Job: the pivot between the forearm cuff and the palm of a prosthetic hand. One sits on each side of the wrist, and one spare is supplied, 600 a year in all.

It is pushed in by thumb from inside the cuff, where the wearer's wrist lies, so nothing may stand proud there. From the head's seat as datum: the cuff's recess is 9.9 × 7.4 mm and 1.4 mm deep on the clip's axis, but only 0.9 mm at its rear corner, as the inside of the cuff flares by 7° toward the elbow. Its wall under the seat is 1.6 mm thick. The cuff's bore is 8.3 mm with one flat, 3.35 mm from the axis. The palm's ear begins 2.0 mm from the seat and ends at 8.2 mm, on a flat of 11.4 mm diameter, which is sunk on the thumb side and a low boss on the other. Its 8.3 mm eye turns on the clip through 50°.

The worst load is 145 N across the clip, from the side opposite the flat. Keyways 9.1 × 4.3 mm lead through the cuff's wall.

The head is 0.9 mm thick, as deep as the recess is at its rear corner. A 1.4 mm head would be flush on the axis only, and its rear corner would stand 0.5 mm proud at the wearer's wrist. Pressed home, the head is flush at that corner and lies 0.5 mm deep on the axis. The 0.3 mm of play under the barbs still lets the clip slide toward the wrist, and that corner then stands 0.3 mm proud until it is pressed home again. Its 9.6 × 7.1 mm outline keys it in the cuff, and only the palm turns.

The shank is 8 mm, with flats 3.2 and 3.9 mm from its axis. Being unequal, they let the clip in one way only: the broad flat bears on the flat in the bore, and the palm's eye runs on the round side that faces the load. The slit starts 3.3 mm from the seat, beyond the joint between the two ears. There the full 47 mm² carries 145 N at 3.1 MPa in shear.

A thumb has to press it in. The slit therefore widens from 3.2 to 4.8 mm, which tapers the prongs and spreads their bending. The barbs are 9 mm across, catch 0.35 mm a side, and start at 8.5 mm, 0.3 mm beyond the ear.

It is printed solid in PETG on the broad flat, so that the prongs flex along the layers.

The part in FreeCAD (millimetres):

```python
"""Wrist clip."""

import FreeCAD as App
import Part
from FreeCAD import Vector

WRIST_CLIP = dict(d=8, flats=7.1, off_axis=0.35, head=9.6, head_t=0.9, corner=0.4, grip=8.5, barb=9, barb_l=3.6, barb_w=4,
                  tip=6.6, slit=3.2, slit_l=8.8, mouth=4.8)  # a head as thin as its recess is at the rear corner, and tapered prongs that a thumb snaps in without cracking them


def snap_pin(d, flats, head, head_t, corner, grip, barb, barb_l, barb_w, tip, slit, slit_l, mouth=None, off_axis=0):
    """A slit pin along Y with two flats and a barb on each prong; the underside of its head is at the origin. The slit may widen to a mouth."""
    length = grip + barb_l
    origin, axis = Vector(0, 0, 0), Vector(0, 1, 0)

    start = Vector(0, grip + barb_l / 5, barb / 2)
    end = Vector(0, length, tip / 2)
    chord = end - start
    bulge = Vector(0, -chord.z, chord.y).normalize() * ((barb - tip) / 14)
    arc = Part.Arc(start, (start + end) * 0.5 + bulge, end).toShape()
    lines = Part.makePolygon([end, Vector(0, length, 0), Vector(0, grip, 0), Vector(0, grip, barb / 2), start])
    barbs = Part.Face(Part.Wire([arc] + lines.Edges)).revolve(origin, axis, 360)
    barbs = barbs.common(Part.makeBox(2 * head, 3 * length, barb_w, Vector(-head, -1.5 * length, -barb_w / 2)))

    profile = Part.makePolygon([
        Vector(0, 0, 0),
        Vector(0, 0, d / 2),
        Vector(0, grip + barb_l / 4, d / 2),
        Vector(0, length, tip / 2 - 0.1),
        Vector(0, length, 0),
        Vector(0, 0, 0),
    ])
    pin = Part.Face(profile).revolve(origin, axis, 360).fuse(barbs)
    pin = pin.common(Part.makeBox(2 * head, 3 * length, flats, Vector(-head, -1.5 * length, off_axis - flats / 2)))

    plate = Part.makeBox(head, head_t, flats, Vector(-head / 2, -head_t, off_axis - flats / 2))
    corners = [e for e in plate.Edges if abs(e.Vertexes[0].Y - e.Vertexes[1].Y) > head_t / 2]
    pin = pin.fuse(plate.makeFillet(corner, corners))

    root = length - slit_l + slit / 2
    top = (mouth or slit) / 2
    left, right = Vector(-slit / 2, root, -flats), Vector(slit / 2, root, -flats)
    arc = Part.Arc(left, Vector(0, root - slit / 2, -flats), right).toShape()
    lines = Part.makePolygon([right, Vector(top, length, -flats), Vector(-top, length, -flats), left])
    slot = Part.Face(Part.Wire([arc] + lines.Edges)).extrude(Vector(0, 0, 2 * flats))
    return pin.cut(slot).removeSplitter()


result = snap_pin(**WRIST_CLIP)
Part.show(result)
```
